In a small battery toy, the motor lies level and must turn an upright shaft at a quarter of its speed. Design the gear on that shaft.

The motor's pinion is acetal and has 8 teeth, module 0.5, 20°, shifted by +0.3. Its axis crosses the shaft's at right angles, and its teeth lie from 7.4 to 12.4 mm from the shaft's axis. Hand assembly may leave it a few tenths out along its own axis.

The shaft is 2 mm steel, knurled, and has to turn with the gear. Its upper bearing begins 6.3 mm above the pinion's axis, and the gear belongs between the two. To one side, the flat face of a cam passes 9.7 mm from the shaft's axis. In front of the cam stands a wall, 7.7 to 9.2 mm from that axis, with a window for the gear: 12.8 mm wide, and from 1.1 to 4.9 mm above the pinion's axis.

The motor runs at 5,700 rpm with 0.9 mN·m and stalls at 3.2 mN·m. The gears are greased. Yearly quantity: 200,000.

A bevel pair would need the motor set exactly along its axis. A crown gear doesn't: its teeth stand up from a flat disc, and the straight pinion may slide a little across them.

Four times 8 gives 32 teeth. They start 8 mm from the axis and are only 1.1 mm long, because their crests narrow outward, from about 0.36 to 0.26 mm. That is enough: at stall the tooth force is 3.2 mN·m/2 mm = 1.6 N. The disc is 18.6 mm across and 1.4 thick, and passes the cam with 0.4 mm to spare. Disc and teeth lie from 1.8 to 4.1 mm above the pinion's axis, so they run through the wall's window with about 0.7 mm to spare.

It is moulded in acetal, like the pinion. Acetal wears faster on itself than on nylon, but these teeth are greased and carry only 0.9 mN·m/2 mm = 0.45 N as the motor runs. The hub is 4.6 mm thick and stands out on both sides of the disc, for 6.2 mm of length on the shaft. Its 1.94 mm bore grips the knurl and keeps the disc square, with a lead-in at each end for pressing on.

The part in CadQuery (millimetres):

```python
"""Crown gear, drawn upside down: its teeth stand up from z = 0, but in the toy they point down at the pinion, whose axis lies at z = 2.725 here."""

import math
import cadquery as cq

DRAFT = 1
HUB_GRIP = 1.94
PIN_LAND = 5
MODULE = 0.5
BACKLASH = 0.1
SHIFT = 0.3
MOTOR_TEETH = 8
CROWN_TEETH = 32
CROWN_DISC = 1.4
CASE_DRAFT = 0.6

PRESSURE = math.radians(20)


def half_tooth(teeth, module, shift, radius, backlash=BACKLASH):
    """Half the angle that an involute tooth takes up at a radius, in degrees."""
    involute = lambda a: math.tan(a) - a
    base = module * teeth / 2 * math.cos(PRESSURE)
    thick = module * (math.pi / 2 + 2 * shift * math.tan(PRESSURE)) - backlash / 2
    return math.degrees(thick / (module * teeth) + involute(PRESSURE) - involute(math.acos(min(base / radius, 1))))


def crown_tooth(teeth, pinion, face):
    """A tooth that stands up from z = 0 for a pinion across it; its crest narrows outward, and its foot widens, as the pinion's pressure angle grows."""
    pitch, axis = MODULE * teeth / 2, crown_reach(pinion)

    def section(radius):
        rolling = radius * pinion / teeth
        slope = math.tan(math.acos(MODULE * pinion / 2 * math.cos(PRESSURE) / rolling))
        half = math.pi * radius / teeth - rolling * math.radians(half_tooth(pinion, MODULE, SHIFT, rolling)) - BACKLASH
        wide = lambda z: max(half + slope * (axis - rolling - z), 0.08)
        return [(-wide(0), 0), (wide(0), 0), (wide(0.95), 0.95), (-wide(0.95), 0.95)]

    return (
        cq.Workplane("YZ", origin=(pitch, 0, 0))
        .polyline(section(pitch)).close()
        .workplane(offset=face)
        .polyline(section(pitch + face)).close()
        .loft(ruled=True)
    )


def crown_reach(pinion):
    """From a crown gear's disc to its pinion's axis."""
    return MODULE * (pinion / 2 + SHIFT + 0.85) + 0.15


def pin_bore(d, low, high, land=PIN_LAND):
    """A bore with a lead-in at each end. It bears in the middle, and opens toward its ends to free the core pins."""
    run = (high - low - land) / 2
    mouth = d / 2 + run * math.tan(math.radians(CASE_DRAFT))
    return (
        cq.Workplane("XZ")
        .polyline([
            (0, low), (mouth + 0.15, low), (mouth, low + 0.3),
            (d / 2, low + run), (d / 2, high - run),
            (mouth, high - 0.3), (mouth + 0.15, high), (0, high),
        ])
        .close()
        .revolve(360, (0, 0), (0, 1))
    )


teeth = CROWN_TEETH
pinion_teeth = MOTOR_TEETH
face = 1.1
hub = (3.2, 3)


def hub_radius(z):
    """The hub is widest at z = -1, and narrows toward both ends."""
    return 4.6 / 2 - abs(z + 1) * math.tan(math.radians(DRAFT))


disc_radius = MODULE * teeth / 2 + face + 0.2

gear = (
    cq.Workplane("XZ")
    .polyline([
        (0, -hub[0]),
        (hub_radius(-hub[0]), -hub[0]),
        (hub_radius(-CROWN_DISC), -CROWN_DISC),
        (disc_radius, -CROWN_DISC),
        (disc_radius, 0),
        (hub_radius(0), 0),
        (hub_radius(hub[1]), hub[1]),
        (0, hub[1]),
    ])
    .close()
    .revolve(360, (0, 0), (0, 1))
    .cut(pin_bore(HUB_GRIP, -hub[0], hub[1]))
)

tooth = crown_tooth(teeth, pinion_teeth, face)
for k in range(teeth):
    gear = gear.union(tooth.rotate((0, 0, 0), (0, 0, 1), 360 * k / teeth))

result = gear
```
